This block guides one side of a hand-raised gantry on a 12 mm post and houses its clamp. Positions are (forward, up) from the post's axis and the rail's top.

- Sits in a sheet channel 22.7 mm wide inside; roof underside at −1.5, end wall at −38.5. Below −27 the space is open, down to −91.
- Post guides: bushes of 14 mm outside diameter, pressed in from both ends; the outermost are 12 mm long with their flanges.
- Clamp: a split cotter, 21.9 mm across, lying crosswise at (15, −55); it must reach the post.
- Cross bar: a 7.96 mm spigot at (−32, −11), flat underneath, to be locked.
- Side plates: M3 at (−9, −55) on both sides, and at (33, −80) on the outer side.
- A hand lifts with up to 45 N, 300 mm forward. It must not jam; friction is 0.1.
- Left and right: 800 a year.

Jamming sets the height. A lift 300 mm out needs more than 2 × 0.1 × 300 = 60 mm of guide length; the block runs down to −90 and gives a ratio of 0.67. The same lift presses the end bushes, 79 mm apart, with 45 × 300/79 = 171 N, which is little for aluminium.

The block is 22 mm wide, leaving 0.7 mm in the channel for bends and paint. A short arm to the rear carries the bar's 8 mm bore, with an M4 set screw from below onto the flat. A 4.5 mm radius joins arm and body.

The 22 mm cotter bore cuts 2 mm into the post's circle, so the cotter can press on the post. Both M3 positions are tapped on both sides, which makes the block symmetrical: one part serves left and right.

It is milled from 6061-T6 from both sides, then bored for the bushes standing up, in one line.

CAD program (build123d, mm):

```python
"""Clamp block."""

import math
from build123d import *

PITCH = {3: 0.5, 4: 0.7, 6: 1, 8: 1.25}
M3_DEPTH = 6
ALU_T = 1.5
LEAD_IN = 0.5
RAIL_W = 25
RAIL_H = 27
RAIL_Y = (-40, 308)
BLOCK_W = RAIL_W - 2 * ALU_T
CLAMP_BLOCK_Y = (-17, 40)
CLAMP_BLOCK_Z = -90
BLOCK_BEVEL, BLOCK_FILLET = 1.2, 4.5
LINED_D = 14
COTTER_AT = (15, -55)
COTTER_D = 22
CHEEK_SCREWS = [(-9, -55), (33, -80)]  # for the side plates; the second serves the outer one only
RACK_YS = (-32, 300)
RACK_DROP = 11
SPIGOT_D = 8
CUT = Mode.SUBTRACT
STANDING, HANGING = (Align.CENTER, Align.CENTER, Align.MIN), (Align.CENTER, Align.CENTER, Align.MAX)
TO_LEFT = Rot(0, -90, 0)
TO_RIGHT = Rot(0, 90, 0)
TO_FLOOR = Rot(180, 0, 0)


def disc(d, z0, z1, mode=Mode.ADD):
    with Locations((0, 0, z0)):
        Cylinder(d / 2, z1 - z0, align=STANDING, mode=mode)


def drilled(d, depth):
    """A blind hole that ends in the drill's point."""
    point = d / 2 / math.tan(math.radians(59))
    disc(d, -depth, 0, CUT)
    with Locations((0, 0, -depth - point)):
        Cone(0, d / 2, point, align=STANDING, mode=CUT)


def tapped(d, depth):
    """A blind thread, drilled three pitches deeper."""
    drilled(round(d - PITCH[d], 1), depth + 3 * PITCH[d])
    disc(d, -depth, 0, CUT)


def mouth(d, size=LEAD_IN):
    """The lead-in chamfer of a hole."""
    Cone(d / 2, d / 2 + size, size, align=HANGING, mode=CUT)


def rail_seats(post_y, bore, rack_y):
    """The bushes' bore, the cross bar's seat and its set screw's hole."""
    with Locations((0, post_y, -ALU_T)):
        Hole(bore / 2)
        mouth(bore)
    with Locations(Pos(0, rack_y, -RACK_DROP) * TO_RIGHT):
        Hole(SPIGOT_D / 2)
    with Locations((0, rack_y, -RACK_DROP)), Locations(TO_LEFT, TO_RIGHT), Locations((0, 0, BLOCK_W / 2)):
        mouth(SPIGOT_D)
    with Locations((0, rack_y)):
        disc(4, -RAIL_H, -RACK_DROP, CUT)


rear, (back, front) = RAIL_Y[0] + ALU_T + 0.5, CLAMP_BLOCK_Y
with BuildPart() as clamp:
    with BuildSketch(Plane.YZ) as side:
        Polygon((rear, -ALU_T), (rear, -RAIL_H), (back, -RAIL_H), (back, CLAMP_BLOCK_Z), (front, CLAMP_BLOCK_Z), (front, -ALU_T), align=None)
        fillet(side.vertices().sort_by_distance((back, -RAIL_H, 0))[0], BLOCK_FILLET)
    extrude(amount=BLOCK_W / 2, both=True)
    chamfer(clamp.edges().group_by(Axis.Z)[-1], BLOCK_BEVEL)
    rail_seats(0, LINED_D, RACK_YS[0])
    with Locations(Pos(0, *COTTER_AT) * TO_RIGHT):
        Hole(COTTER_D / 2)
    with Locations((0, *COTTER_AT)), Locations(TO_LEFT, TO_RIGHT), Locations((0, 0, BLOCK_W / 2)):
        mouth(COTTER_D)
    with Locations(Pos(0, 0, CLAMP_BLOCK_Z) * TO_FLOOR):
        mouth(LINED_D)
    with Locations(*[(0, *at) for at in CHEEK_SCREWS]), Locations(TO_LEFT, TO_RIGHT), Locations((0, 0, BLOCK_W / 2)):
        tapped(3, M3_DEPTH)

result = clamp.part
```
